A drone's main circuit board needs cooling from below. Take the board's underside as zero height and the aircraft's middle as x = y = 0, with x aft, in mm.

The vision processor is 15 × 15, centred at (2, 0), gives off 5 W and stands 1.5 below the board. A soft thermal pad, 0.7 thick, goes under it. Four 2.2 screws pass at x -15.4 and 29.4, y ±20.5, with 2 mm spacers against the board.

A blower with its outlet at x -29.5 sends air aft through a channel in the bottom cover. The channel is 23 wide with its floor 9.2 below the board. Its side walls end 3.6 below the board and need a lid. From x 29.5 the floor slopes down to the outlet slots, and an end wall at x 39.6 reaches up to 3 below the board. Beside the channel, at y 13.3 to 28.3 on both sides and x -13 to 27, lie a 3.5 W radio and a charging receiver, each 4.5 thick, which need a cool surface above them.

Outside air reaches 45 °C. Quantity: 4,000 a year.

Air flows straight from front to back, so one cross-section serves the whole length: a 6063-T6 profile, sawn to 68.9 mm, drilled and anodised.

The 1.5 mm plate is 54 mm wide. Its middle is the lid of the air channel, and its wings carry the radio and the receiver. On the 2 mm spacers it leaves 0.5 mm under the processor, which squeezes the 0.7 mm pad.

Eight fins, 1 mm thick at 2.8 mm pitch, take up 20.6 of the channel's 23 mm. They are 5.1 mm high and stop 0.6 short of the floor where it is level, so little air can bypass them there.

Fins and the plate between them give about 65 cm². At an assumed 60 W/m²K, the 8.5 W of processor and radio warm the sink by 8.5 / (60 × 0.0065) = 22 K above the air in the channel. That needs a test with the real blower, also during charging, when the receiver adds its own heat. Four 2.4 mm holes clear the screws.

The part in OpenSCAD (millimetres):

```openscad
// Heat sink. Under the main circuit board, in the blower's stream.
// Heights start at the ground under the aircraft's feet; the board's underside is at z = 22.5.

$fn = 96;

WALL = 1.3;  // thickness of the bottom cover
CLEAR = 2.4;
BELLY_Z = 12;
CORE_SCREWS = [for (x = [-15.4, 29.4], y = [-20.5, 20.5]) [x, y]];
SINK = [-29.4, 39.5, -27, 27];
SINK_Z = 19;
SINK_T = 1.5;
SINK_FINS = 8;
eps = 0.01;

function spaced(count, pitch, middle = 0) =
    [for (k = [0 : count - 1]) middle + pitch * (k - (count - 1) / 2)];

module sink_profile() {
    fin_z = BELLY_Z + WALL + 0.6;

    translate([SINK[2], SINK_Z])
        square([SINK[3] - SINK[2], SINK_T]);
    for (y = spaced(SINK_FINS, 2.8))
        translate([y - 0.5, fin_z])
            square([1, SINK_Z - fin_z + eps]);
}

difference() {
    translate([SINK[0], 0, 0])
        rotate([90, 0, 90])
            linear_extrude(SINK[1] - SINK[0])
                sink_profile();

    for (p = CORE_SCREWS)
        translate([p[0], p[1], SINK_Z - eps])
            cylinder(d = CLEAR, h = SINK_T + 2 * eps);
}
```
